Under a turning dial, loose steel studs must slide from where they're lifted in to where they're riveted. I need the fixed surface they stand on. A stud is 24 across and weighs 48 g; the dial pushes it along, 30° in half a second.

Positions are radius and angle about the dial's axis; z 0 is the sliding surface.
- Room: a groove in the dial from R201 to R264, its roof at z 1.5.
- Studs travel on R216.5 from 180° to 90° and on R250 from 150° to 120°. They come up from below at the start of each path.
- A 22 mm anvil stands at the end of each path, its top at z 0.4.
- Two posts, at 165° and 105°, each with two M6 threads at R233, 22 apart along the arc. Their height will follow your part.

One a machine, twelve a year.

The load is half a newton a stud, so wear and a smooth face decide: 6.35 mm stainless 304, laser-cut and polished, with no coating to wear through.

It is an arc from R204 to R261, which leaves 3 mm to each wall of the groove, and it runs from 83° to 187°, a little past both end stations.

Four notches make way for what comes from below: 25 mm wide where studs rise, 23 mm round the anvils. Each opens to the nearer edge of the arc. That leaves at least 32 mm of plate beside it, and the stud on the other circle keeps its whole path.

The M6 screws lie between the two paths, but a 24 mm stud overlaps their heads by a millimetre or two. They are therefore countersunk, which the 6.35 mm thickness allows: the heads take 3.7.

The part in OpenSCAD (millimetres):

```openscad
/*
Skid. It lies in the dial's groove; each lifter and anvil has a notch from the nearer edge.

Its origin is in its underside at R233.25 and 135 degrees, with x pointing away from the dial's axis; the sliding surface is at z 6.35.
*/

$fn = 96;
eps = 0.01;

IN1_4 = 6.35;
SCREW = 6;
CLEAR = 6.6;  // ISO 273, medium
SUNK_HEAD = 2.24;  // ISO 10642, times the thread
NESTS = 12;
STEP = 360 / NESTS;
R_OUTER = 250;
R_INNER = R_OUTER * cos(STEP);
R_RIVETS = (R_INNER + R_OUTER) / 2;
STUD_D = 24;
LANES = [0, R_OUTER * sin(STEP)];
LIFT_X = -R_INNER;
// the loose studs slide on it from lifter to anvil
SKID_R = [204, 261];
SKID_SPAN = [83, 187];
SKID_AT = 135;
SKID_POSTS = [165, 105];
SKID_SCREWS = [for (y = [-11, 11]) [R_RIVETS, y]];
PRESSES = [polar(R_OUTER, 4 * STEP), polar(R_INNER, 3 * STEP)];
ANVIL_TIP = 22;
CORNER_R = 4;

notches = concat(
    [for (y = LANES) [[LIFT_X, y], STUD_D + 1]],
    [for (axis = PRESSES) [axis, ANVIL_TIP + 1]]
);

function polar(r, angle) = [r * cos(angle), r * sin(angle)];

// A ring between two angles that are less than 180 degrees apart.
module sector(radii, angles) {
    intersection() {
        difference() {
            circle(radii[1], $fn = 720);
            circle(radii[0], $fn = 720);
        }
        polygon([
            [0, 0],
            for (a = [angles[0], (angles[0] + angles[1]) / 2, angles[1]])
                polar(3 * radii[1], a)
        ]);
    }
}

// A slot from the given axis out through the nearer edge.
module notch(axis, w) {
    r = norm(axis);
    rotate(atan2(axis[1], axis[0]) - SKID_AT)
        hull()
            for (x = [r, r + sign(r - R_RIVETS) * w])
                translate([x, 0])
                    circle(d = w);
}

module sunk(m, depth) {
    head = (SUNK_HEAD - 1) * m / 2;
    translate([0, 0, -depth - eps])
        cylinder(d = CLEAR, h = depth + 2 * eps);
    translate([0, 0, -head])
        cylinder(r1 = m / 2, r2 = SUNK_HEAD * m / 2 + eps, h = head + eps);
}

module skid() {
    translate([-R_RIVETS, 0, 0])
        difference() {
            linear_extrude(IN1_4)
                difference() {
                    offset(r = CORNER_R)
                        offset(delta = -CORNER_R)
                            sector(SKID_R, [for (a = SKID_SPAN) a - SKID_AT]);
                    for (n = notches)
                        notch(n[0], n[1]);
                }
            for (angle = SKID_POSTS)
                rotate(angle - SKID_AT)
                    for (p = SKID_SCREWS)
                        translate([p[0], p[1], IN1_4])
                            sunk(SCREW, IN1_4);
        }
}

skid();
```
